Needed: the member that stiffens the long edge of a cart's deck, 40 a year, two per cart. One design must serve both edges.

- It runs under the deck between two beam webs, 3,050 mm apart. Lengths are from its middle.
- Ribs 140 mm high meet its inner face at 0, ±470, ±940 and ±1,410 mm.
- A skirt's back lies 136 mm outside that inner face.
- The load's bearers can put 5 kN on it at mid-length. On one edge, a battery drawer also hangs from it at +471 and +1,053 mm; rolled out for service, it pulls down with about 4.5 kN at each.
- A battery lies inboard of one edge. Its gas collects under the deck and must pass out through this member: at least 78 cm² between 470 and 940 mm, and about half of that between 940 and 1,410 mm, on either side of the middle.
- A scanner cable passes at +230 mm, half-way up, in a grommet for a 20 mm hole.

A 140 × 60 × 8 mm channel matches the ribs' height, so each rib welds to nearly its full back. The legs point outward and stay 76 mm clear of the skirt.

At the middle of 3.05 m, the bearers' 5 kN makes 3.8 kN m and the drawer adds 3.4. The channel's section modulus is about 78,000 mm³, so 7.2 kN m gives 93 MPa, even without help from the deck and ribs. The gas hole at +560 mm is the worst spot: 6.7 kN m on the 62,000 mm³ left there gives 108 MPa, still well below the 235 MPa at which S235 yields.

The gas holes are 50 mm across, and their tops lie 13 mm below the deck, close to where the gas collects. Four between 470 and 940 mm give 78 cm², and two beyond give 39. They are repeated on both sides of the middle, so the same piece can be turned round for the other edge. Being spaced out, they leave webs of at least 50 mm between them.

The S235 section is sawn to length and drilled; no plate has to be cut or folded.

The model, in CadQuery:

```python
"""Side channel. z runs along it from its middle, x points up from half its height, and y points outward from its inner face."""

import cadquery as cq

TREAD_D, FLANGE_D = 350, 390
AXLE_Z = FLANGE_D / 2  # heights are from the tips of the wheels' flanges, which run in grooves beside the sunken rails
RAIL = AXLE_Z - TREAD_D / 2  # head of the rails, which belong to the building
DECK_TOP = RAIL + 550
DECK_T = 12
UNDER = DECK_TOP - DECK_T
BEAM_Y = 1650  # from the cart's middle to the middle of each beam
BEAM_W = 250
GIRDER_L = 2 * BEAM_Y - BEAM_W
CHANNEL = (140, 60, 8)
CHANNEL_Z = UNDER - CHANNEL[0] / 2
GAS_Y, GAS_Z, GAS_HOLE = (560, 660, 760, 860, 1020, 1120), 520, 50  # charging gas leaves under the deck: EN 62485-3 asks for 78 cm2
MID_CABLE_U = 230
MID_CABLE_HOLE = 20
SIDES = (1, -1)


def both_sides(half):
    """The corners of an outline that is symmetric about the y axis."""
    return [*half, *[(-x, y) for x, y in reversed(half)]]


GAS_HOLES = [s * y for y in GAS_Y for s in SIDES]


def channel(length):
    back, leg, wall = CHANNEL
    corners = both_sides([(back / 2, 0), (back / 2, leg), (back / 2 - wall, leg), (back / 2 - wall, wall)])
    return cq.Workplane("XY").polyline(corners).close().extrude(length / 2, both=True)


wall = CHANNEL[2]
result = (
    channel(GIRDER_L)
    .copyWorkplane(cq.Workplane("XZ"))
    .pushPoints([(0, MID_CABLE_U)])
    .circle(MID_CABLE_HOLE / 2)
    .cutBlind(-wall)
    .copyWorkplane(cq.Workplane("XZ"))
    .pushPoints([(GAS_Z - CHANNEL_Z, y) for y in GAS_HOLES])
    .circle(GAS_HOLE / 2)
    .cutBlind(-wall)
)
```
